A digit of a prosthetic hand pivots on a hardened steel axle of 5.96 mm, borne in both walls of an aluminium housing. Each wall is 2.4 mm thick and has an 8 mm H7 bore with a recess 10.3 mm across and 0.5 deep on its outside, which lies 7.5 mm from the housing's middle. This part is the bearing in that bore. Inside, a bronze wheel's hub ends 4.95 mm from the middle; outside, a steel drive disc turns 7.55 mm from it, and both may lean on the bearing. It carries up to 150 N at 76° a second, and about 420 N at rest when the digit is forced; it is greased, with dust about. Ten go into each hand: 1,500 a year.

Steel turning slowly under load in a thin aluminium wall suits a plain bearing. I turn it from phosphor bronze.

The body is 8.03 mm across, for a press fit in the 8 mm bore. The 6 mm bore has 0.04 mm of play on the axle, so some is left even if pressing closes it by the full 0.03.

The bush is 2.5 mm long, flange included. Its inner end then stands 5.0 mm from the middle and leaves the wheel 0.05 mm. The flange, 10 × 0.5 mm, sets the depth in the recess, lies flush outside and takes the disc's thrust.

Chamfers of 0.3 mm help pressing and let the axle in. They leave 1.9 mm of bearing length, so 150 N makes 150 / (6 × 1.9) = 13 MPa, which is modest for greased bronze at this speed. The forced 420 N make 37 MPa, at rest.

The model, in CadQuery:

```python
"""Axle bush. The flange stops it in its seat and takes the disc's thrust; the other end takes the wheel's.
z = 0 is the flange's outer face, 7.5 mm from the housing's middle, and z points away from that middle."""

import cadquery as cq

AXLE_D = 6
BUSH_D, BUSH_L, BUSH_FLANGE, BUSH_FLANGE_W = 8, 2.5, 10, 0.5
BUSH_PRESS = BUSH_D + 0.03
LEAD_IN = 0.3  # chamfer at both mouths of the bore and round the end that is pressed in

flange = cq.Workplane("XY").circle(BUSH_FLANGE / 2).extrude(-BUSH_FLANGE_W)

result = (
    cq.Workplane("XY")
    .circle(BUSH_PRESS / 2)
    .extrude(-BUSH_L)
    .faces("<Z")
    .edges()
    .chamfer(LEAD_IN)
    .union(flange)
    .faces(">Z")
    .workplane()
    .hole(AXLE_D)
    .edges("%CIRCLE")
    .edges(cq.selectors.RadiusNthSelector(0))
    .chamfer(LEAD_IN)
)
```
